The first reduction in a small car's gearbox also turns the drive through a right angle. Heights count from this gear's lower face.

- Driver: 8-tooth pinion, module 0.5, 5.1 over its tips. Its axis crosses this gear's axis at height 4.2, and its teeth cover radii 4.6 to 9.5. This gear turns at a third of its speed.
- Driven: 36-tooth spur gear, module 0.5, 20°, profile shift −0.4, at heights 3.1 to 5.1, centres 11.25 apart. It turns at a quarter of this gear's speed.
- It turns on a standing 2 mm steel pin, greased, between a boss just under the lower face and another gear at height 7.2.
- 1,600 rpm free; 0.0045 N m with the motor stalled.
- Room: 8.5 mm radius.
- 200,000 a year.

The speeds fix 24 crown teeth and a 9-tooth pinion. Both are moulded in one piece of acetal, which runs well on a greased steel pin and needs no joint between the two.

The crown is a disc 14.4 across and 1.5 thick with teeth 0.95 high. They stand between radii 5.9 and 7.1 and widen outward at the root, as their spacing does. The driver's tips stay 0.15 above the disc, and the crown's teeth stay 0.65 below the 36-tooth gear.

Nine teeth at 20° would be deeply undercut, so the pinion is shifted by +0.4, which matches its partner's −0.4. The shift also leaves 0.7 mm of wall between root and bore. Full-height teeth would then be pointed, so their addendum is cut to 0.92 of a module. At stall a tooth carries 0.0045 / 0.00225 = 2 N.

The bore is 2.2. The height of 7.1 leaves 0.1 under the next gear.

The part in FreeCAD (millimetres):

```python
"""Crown gear."""

import math

import FreeCAD as App
import Part
from FreeCAD import Vector

PIN_D = 2
MODULE, PRESSURE_ANGLE, BACKLASH = 0.5, 20, 0.1
CROWN_TEETH = 24
CROWN_PINION_TEETH = 9
CROWN_SHIFT = 0.4
CROWN_PINION_ADDENDUM = 0.92
RUN_PLAY, END_PLAY = 0.2, 0.1
GEAR_BORE = PIN_D + RUN_PLAY
CROWN_Z = -4.2
THIRD_Z = 3
CROWN_D, CROWN_T, CROWN_TOOTH_H = 14.4, 1.5, 0.95
CROWN_TOOTH = ((5.9, 1.05, 0.45), (7.1, 1.6, 0.3))  # at each end: radius, width at root and tip


def polar(radius, angle):
    return Vector(radius * math.cos(math.radians(angle)), radius * math.sin(math.radians(angle)), 0)


def bore(size, length, lead_in=0.3):
    """A hole up from z = 0 with a lead-in at its foot."""
    pin = Part.makeCylinder(size / 2, length)
    return pin.fuse(Part.makeCone(size / 2 + lead_in, size / 2, lead_in))


def spur(teeth, shift, addendum=1.0):
    """Involute outline; each flank is an arc through three of its points."""
    alpha, pitch = math.radians(PRESSURE_ANGLE), MODULE * teeth / 2
    base, root, tip = pitch * math.cos(alpha), pitch + MODULE * (shift - 1.25), pitch + MODULE * (shift + addendum)
    thick = MODULE * (math.pi / 2 + 2 * shift * math.tan(alpha)) - BACKLASH / 2
    foot = max(base, root)

    def flank(radius, tooth, side):
        roll = math.acos(min(1, base / radius))
        half = thick / (2 * pitch) + math.tan(alpha) - alpha - math.tan(roll) + roll
        return polar(radius, 360 * tooth / teeth + side * math.degrees(half))

    def flank_edges(tooth, side):
        edges = []
        if root < foot:
            edges.append(Part.makeLine(flank(root, tooth, side), flank(foot, tooth, side)))
        edges.append(Part.Arc(*[flank(r, tooth, side) for r in (foot, (2 * foot + tip) / 3, tip)]).toShape())
        return edges

    edges = []
    for k in range(teeth):
        edges.extend(flank_edges(k, -1))
        edges.append(Part.makeLine(flank(tip, k, -1), flank(tip, k, 1)))
        edges.extend(reversed(flank_edges(k, 1)))
        edges.append(Part.makeLine(flank(root, k, 1), flank(root, k + 1, -1)))
    return Part.Face(Part.Wire(edges))


height = THIRD_Z - END_PLAY - CROWN_Z
profiles = []
for radius, root, tip in CROWN_TOOTH:
    corners = [(-root / 2, 0), (root / 2, 0), (tip / 2, CROWN_TOOTH_H), (-tip / 2, CROWN_TOOTH_H)]
    points = [Vector(radius, y, CROWN_T + z) for y, z in corners]
    profiles.append(Part.makePolygon(points + points[:1]))
tooth = Part.makeLoft(profiles, True, True)

gear = Part.makeCylinder(CROWN_D / 2, CROWN_T)
gear = gear.multiFuse(
    [tooth.rotated(Vector(0, 0, 0), Vector(0, 0, 1), 360 * k / CROWN_TEETH) for k in range(CROWN_TEETH)]
)
gear = gear.fuse(spur(CROWN_PINION_TEETH, CROWN_SHIFT, CROWN_PINION_ADDENDUM).extrude(Vector(0, 0, height)))
gear = gear.removeSplitter().cut(bore(GEAR_BORE, height))

result = gear.removeSplitter()
Part.show(result)
```
